Two horizontal steel tubes, each 80 mm wide and 140 mm high, reach sideways from a machine with their centres 380 mm apart, one above the other. A third tube of the same section must be fixed across their ends. It starts level with their rear sides, runs 800 mm forward, and its centre lies 135 mm below the midpoint between them. It guides a crucible lid; if the machine comes to rest on that lid, 10.7 kN pushes the third tube up, at worst 705 mm in front of the other tubes' centre line. Eight of these connections are made a year.

The push makes 10.7 kN x 0.705 m = 7.5 kNm, which has to reach both side tubes as a couple. A flat plate between their ends and the third tube's side does it in one piece: 15 mm S355, plasma-cut and welded.

It is 536 mm high and reaches 8 mm past the tubes at the rear, top and bottom, which leaves a ledge for the fillet welds. At the bottom it runs 215 mm forward, so the third tube is welded along 255 mm of its length. Above that tube the front edge slopes back, as less moment is left to carry there. At the upper side tube's lower edge the plate is still 182 mm wide, and the full moment would give about 91 MPa. It is symmetrical through its thickness, so it fits either side.

The part in FreeCAD (millimetres):

```python
"""Upright."""

import FreeCAD as App
import Part
from FreeCAD import Vector

TUBE_H = 140
TUBE_W = 80
OUTRIGGER_Z = 3625
OUTRIGGER_STEP = 190
UPRIGHT_T = 15
ROD_BEAM_Z = 3490


def outline(points, x):
    """A closed face through (y, z) points at the given x."""
    corners = [Vector(x, y, z) for y, z in points]
    return Part.Face(Part.makePolygon(corners + corners[:1]))


near, end, beam = -TUBE_W / 2 - 8, OUTRIGGER_STEP + TUBE_H / 2 + 8, ROD_BEAM_Z - OUTRIGGER_Z
upright = outline([(near, -end), (-near, -end), (215, beam - TUBE_H / 2 - 8), (215, beam + TUBE_H / 2), (70, end), (near, end)], -UPRIGHT_T / 2).extrude(Vector(UPRIGHT_T, 0, 0))

result = upright
Part.show(result)
```
